In a robot's ankle, a roll servo must be held square behind a pitch servo so that their axes cross; this part joins the two cases. Datum is the crossing point. The pitch servo's flange faces are at 20 mm to left and right, with M2.5 threads 5 mm deep, 17.3 mm behind the datum and 18 and 40 mm above it; its flanges end 20.1 mm behind. The roll servo's front face is 27 mm behind, with M2.5 threads 4 mm deep at ±15 mm, 6 mm below, and ±8.5 mm, 35.8 mm above, round a 22 mm wide raised middle that ends 31 mm above. The roll servo stalls at 3.4 N m, and weight on the toe adds about 45 N up or down at the rear. The lower leg's cheeks swing past the pitch servo on both sides, 24.1 mm to left and right of the datum. Six are needed a year.

Only 6.9 mm separates the pitch servo's flanges from the roll servo's face, and the two screw patterns are at right angles. I use a web with two ears, milled from 6061-T6. Sheet would force one thickness on both, and six a year don't justify a casting.

- The web is 4.5 mm thick and stands 2.4 mm clear of the pitch servo. An M2.5 × 8 screw through it has 3.5 mm in the 4 mm thread.
- The ears are 2 mm thick and 40.2 mm apart, 0.2 mm wider than the servo, with a 0.5 mm lead-in chamfer. They are 29 mm long to take two screws each. With 1.4 mm screw heads they reach 23.5 mm to each side, 0.6 mm short of the leg's cheeks.
- A 23 × 37 mm window clears the roll servo's raised middle. Its 2.5 mm corners suit a 5 mm cutter.

The web is milled from two sides; the ears are cross-drilled afterwards.

The model, in CadQuery:

```python
"""Ankle rear connector. The origin is the point where the axes cross; z points to the rear and y down."""

import cadquery as cq

CLEAR = {2: 2.2, 2.5: 2.7, 3: 3.3, 4: 4.3}
LEAD_IN = 0.5  # the chamfer of the ears and the window, where a servo slides in
PLAY = 0.2  # the gap between the ears is this much wider than the pitch servo, which bears on its output side


class SMALL:
    """RX28"""
    tail, face, pad, pad_end = 38.6, 16, 22, 31
    row, holes, tail_hole = 15, (6, -11, -28), (8.5, -35.8)


class LARGE:
    """RX64"""
    face, row, holes = 20, 17.3, (4, -18, -40)


PAD_ROOM = 0.5  # round the raised middle of a servo's face
ROLL_Y = 43  # the roll servo's middle behind the pitch axis
EAR, EAR_EDGE, EAR_END = 2, 2.8, 3.5  # the ears' thickness, and the way from a hole's middle to their tip and to their ends
REAR_WEB = 4.5


def flange_holes(servo, rows=(), tail=False):
    """Pairs of a flange's holes, by their row from the nose, and the pair at the tail."""
    pairs = [(servo.row, servo.holes[k]) for k in rows] + [servo.tail_hole] * tail
    return [(s * x, y) for x, y in pairs for s in (-1, 1)]


def clasp_half(servo):
    """Half the inside width of a bracket over a servo's two flanges."""
    return servo.face + PLAY / 2


PAD_CORNER = 2.5  # of the room milled for a servo's raised middle


def ear_sizes(pitch, rows):
    """How far a connector's ears run along the pitch servo, and how near its middle they end."""
    ys = [pitch.holes[k] for k in rows]
    return min(ys) - EAR_END, max(ys) + EAR_END, pitch.row - EAR_EDGE


def rear_web(pitch):
    """Half the rear connector's width, and its two ends."""
    return clasp_half(pitch) + EAR, min(-SMALL.tail - 1, ear_sizes(pitch, (1, 2))[0]), SMALL.holes[0] + EAR_END


REAR_BACK = ROLL_Y - SMALL.face


def ears(pitch, rows, root):
    """One of a connector's ears. z counts from the pitch axis, and the web lies beyond root."""
    low, high, tip = ear_sizes(pitch, rows)
    return (
        cq.Workplane("YZ", origin=(clasp_half(pitch), 0, 0))
        .moveTo((low + high) / 2, (tip + root) / 2)
        .rect(high - low, root - tip)
        .extrude(EAR)
        .edges("<Z").edges("<X").chamfer(LEAD_IN)
        .cut(
            cq.Workplane("YZ", origin=(clasp_half(pitch), 0, 0))
            .pushPoints([(pitch.holes[k], pitch.row) for k in rows])
            .circle(CLEAR[2.5] / 2)
            .extrude(EAR)
        )
    )


pitch = LARGE

(half, low, high), root = rear_web(pitch), REAR_BACK - REAR_WEB
slot = SMALL.pad / 2 + PAD_ROOM
slot_low, slot_high = -SMALL.pad_end - 2 * PAD_ROOM, SMALL.holes[0] - 1

window = (
    cq.Workplane("XY", origin=(0, (slot_low + slot_high) / 2, root))
    .rect(2 * slot, slot_high - slot_low)
    .extrude(REAR_WEB)
    .edges("|Z").fillet(PAD_CORNER)
)
web = (
    cq.Workplane("XY", origin=(0, (low + high) / 2, root))
    .rect(2 * half, high - low)
    .extrude(REAR_WEB)
    .cut(window)
    .faces(">Z")
    .edges(cq.selectors.BoxSelector((-half + 1, low + 1, REAR_BACK - 1), (half - 1, high - 1, REAR_BACK + 1)))
    .chamfer(LEAD_IN)
    .faces(">Z").workplane(origin=(0, 0, REAR_BACK))
    .pushPoints(flange_holes(SMALL, (0,), tail=True))
    .hole(CLEAR[2.5])
)

ear = ears(pitch, (1, 2), root)
result = web.union(ear).union(ear.mirror("YZ"))
```
